Please design the outer support for the front road roller of a tracked robot base. Datum is the roller's axle, x forward, z up.

The support goes on the flat flank of a side beam. The beam ends at x 0 and its flank runs from z 39 to z 94, but bends away above z 85. It has two 6 mm jig holes, at (-115, 67) and (-15, 57). The axle end is M12 with a 24 mm washer, and the roller must drop out downward complete with its axle. When the machine climbs a kerb, 1,214 N pushes the axle up here, and several times that in a bump.

The support also carries a small pad, 22 mm long, centred at x 52 with its top at z 108, which catches the idler fork if it is knocked down. The track's inner face passes 63 mm below the axle, and in front of it rises at 47°, 63 mm from the axle. Mud and stones; 400 a year.

One flat plate can do both jobs. I cut it by laser from 5 mm S355, because this roller meets kerbs first, and weld it to the flank.

The axle sits in a 12.5 mm slot that opens downward, so the load presses it into the closed end. 1,214 N on 12 × 5 mm is 20 MPa. The foot ends 17 mm below the axle, enough for the whole washer to bear beside the slot.

The plate overlaps the beam by 130 mm. Its top edge stops at z 85, where the flank begins to bend, and its lower edge lies 2 mm below the beam's, which leaves a ledge for the weld. Two 6 mm holes match the jig pins.

In front, a horn rises to z 108 and ends at x 63, level with the pad's top and front edge. The corners facing the track are rounded by 18 and 30 mm and stay more than 20 mm clear of it.

The model, in CadQuery:

```python
"""Idler ear, drawn flat: x is forward and y is up, with the roller's axle at (1005, 96). The thickness runs along z."""

import cadquery as cq

AXLE_Z = 96
FRONT_X = 1005
BEAM_H = 55
BEAM_T = 4
BEAM_R = 5
BEAM_TOP = 190
BEAM_LOW, BEAM_FOLD = BEAM_TOP - BEAM_H, BEAM_TOP - BEAM_T - BEAM_R
PLATE = 5  # thickness
SLOT_W = 12.5  # takes an M12 axle end
JIG_D = 6
FRONT_JIG = ((890, 163), (990, 153))
REST_X = 1057
REST_L = 22
REST_TOP = 204


def outline(corners):
    """A flat plate through corners (x, y), or (x, y, radius) where it is rounded."""
    plate = cq.Workplane("XY").polyline([corner[:2] for corner in corners]).close().extrude(PLATE)
    for x, y, radius in [corner for corner in corners if len(corner) == 3]:
        plate = plate.edges("|Z").edges(cq.selectors.NearestToPointSelector((x, y, PLATE / 2))).fillet(radius)
    return plate


def open_slot(x, y, angle):
    """An axle's slot: its round end about (x, y), open toward the angle."""
    return (
        cq.Workplane("XY")
        .center(20, 0)
        .slot2D(40 + SLOT_W, SLOT_W)
        .extrude(PLATE)
        .rotate((0, 0, 0), (0, 0, 1), angle)
        .translate((x, y, 0))
    )


foot, edge, nose = AXLE_Z - 17, BEAM_LOW - 2, REST_X + REST_L / 2
ear = outline([(875, edge, 3), (FRONT_X - 47, edge, 32), (FRONT_X - 38, foot, 10), (FRONT_X + 42, foot, 18), (nose, 122, 30), (nose, REST_TOP, 2),
               (nose - REST_L - 3, REST_TOP, 5), (FRONT_X, BEAM_FOLD, 5), (875, BEAM_FOLD, 10)])
ear = ear.cut(open_slot(FRONT_X, AXLE_Z, -90))
ear = ear.cut(cq.Workplane("XY").pushPoints(FRONT_JIG).circle(JIG_D / 2).extrude(PLATE))

result = ear
```
